The flight controller of a camera drone needs a lid over its circuit board. Datum: the lower tray's rim, z 0, centred; nose toward −y; mm.

- The rim is 32 (x) by 56 (y), corner radius 4, wall 1.5.
- The board's upper face is at z 0.2. Four 2.2 mm tapping screws come up through it at x ±9.5, y ±8.3, and reach z 6.7, the last 1.8 mm being their point. The lid must clamp the board there.
- Sockets stand just inside each wall. Their plugs' latches reach z 4.5, and a fingertip must press them. Front: 20.8 wide, centred. Rear: two, together 20.3 wide, centred. Sides: up to 7 wide, at y 15.3.
- Leads are pulled at and the craft is knocked about in transport.
- Strong sun, dry weather.
- 500 a year.

Sun and a thin shell with bosses inside lead to ASA, injection moulded. Walls are 1.5 mm like the tray's, with 1° of draft.

Four bosses, 4.6 mm across, come down from the roof to z 0.2 and press the board onto the tray. Their pilot holes are about 1.7 mm wide and run to z 8.5, so the screws enter by 6.5 mm and don't bottom. Less their points, full threads bite over 4.7 mm, about twice the screws' diameter. Above the holes, 9 mm of solid plastic would leave sink marks in the roof, and deeper holes would need mould pins 1.7 mm thick and 16 mm long, which the melt could bend. So a well about 2.2 mm wide runs down into each boss from the roof's outside, to z 10, and leaves a floor of 1.5 mm over the pilot hole.

Each wall has a port open to the rim, so the lid can lift off over the plugs. At the rim, front and rear ports are 21.4 mm wide, and the side ports 16. All are 16.5 mm high, which leaves 12 mm above the latches. A fingertip is about 12 mm thick, so ports 6.5 mm high, enough for the plugs alone, would miss that need by 10 mm, and side ports 8.4 mm wide would be too narrow for it. The ports set the lid's height of 19 mm, with 2.5 mm of wall and roof above them.

The ports' flanks lean 3°. The mould's halves can then shut against them, and no slides are needed for four openings. The roof's edge is rounded to 2 mm. The open ports mean that the lid keeps out knocks, not water. Its weakest spots are the two rear corners, which the ports leave as posts 16.5 mm tall and free at the rim. ASA yields at about 45 MPa, so a sideways push of some 11 N at a post's foot can bend it for good, though the bosses would still clamp the board.

The part in build123d (millimetres):

```python
"""Controller cover."""

from build123d import *

CASE_W, CASE_L, CASE_H, CASE_SEAM, CASE_WALL, CASE_CORNER, CASE_EDGE, DRAFT = 32, 56, 24, 5, 1.5, 4, 2, 1
FC_T = 1.2
FC_Z = 4
FC_HOLE = (9.5, 8.3)
COVER_BOSS_D = 4.6
COVER_PILOT, COVER_PILOT_L = 1.7, 8.3
COVER_WELL_D = 2.2
SOCKETS = {"Servo": (14, 180, 0), "Satellite": (6, 0, -4.75), "Supply": (4, 0, 6), "Receiver": (3, 90, 15.3), "Lamp": (2, -90, -15.3)}
PORT_W, SIDE_PORT_W, PORT_H, PORT_LEAN = 21.4, 16, 16.5, 3
UP = (Align.CENTER, Align.CENTER, Align.MIN)


def corners(x, y):
    return [(x, y), (-x, y), (-x, -y), (x, -y)]


def case_block(depth, edge, inset):
    """A drafted block with its rim on z = 0, that far inside the case's skin."""
    with BuildPart() as block:
        with BuildSketch():
            RectangleRounded(CASE_W - 2 * inset, CASE_L - 2 * inset, CASE_CORNER - inset)
        extrude(amount=depth - inset, taper=DRAFT)
        fillet(block.edges().group_by(Axis.Z)[-1], max(edge - inset, 0.5))
    return block.part


def case_shell(depth, edge):
    with BuildPart() as shell:
        add(case_block(depth, edge, 0))
        add(case_block(depth, edge, CASE_WALL), mode=Mode.SUBTRACT)
    return shell.part


def edge_at(turn, length, width):
    """How far out the edge lies that faces that way."""
    return (width if turn % 180 else length) / 2


def case_ports(beyond=0):
    """The room for the plugs and a fingertip on their latches, in each wall of the cover and that far beyond it."""
    with BuildPart() as ports:
        for name, width in (("Servo", PORT_W), ("Satellite", PORT_W), ("Receiver", SIDE_PORT_W), ("Lamp", SIDE_PORT_W)):
            _, turn, along = SOCKETS[name]
            with BuildSketch(Rot(0, 0, turn) * Pos(along if turn % 180 else 0, edge_at(turn, CASE_L, CASE_W) + beyond) * Rot(90, 0, 0)):
                Trapezoid(width, PORT_H, 90 - PORT_LEAN, align=(Align.CENTER, Align.MIN))
            extrude(amount=2 * CASE_WALL + beyond)
    return ports.part


top, boss = CASE_H - CASE_SEAM, FC_Z + FC_T - CASE_SEAM
well = boss + COVER_PILOT_L + CASE_WALL
with BuildPart() as cover:
    add(case_shell(top, CASE_EDGE))
    with Locations([(x, y, boss) for x, y in corners(*FC_HOLE)]):
        Cone(COVER_BOSS_D / 2, COVER_BOSS_D / 2 + 0.15, top - boss - CASE_WALL / 2, align=UP)
        Cone(COVER_PILOT / 2 + 0.05, COVER_PILOT / 2 - 0.05, COVER_PILOT_L, align=UP, mode=Mode.SUBTRACT)
    with Locations([(x, y, well) for x, y in corners(*FC_HOLE)]):  # open to the roof's outside, against sink marks
        Cone(COVER_WELL_D / 2 - 0.05, COVER_WELL_D / 2 + 0.05, top - well, align=UP, mode=Mode.SUBTRACT)
    add(case_ports(), mode=Mode.SUBTRACT)

result = cover.part
```
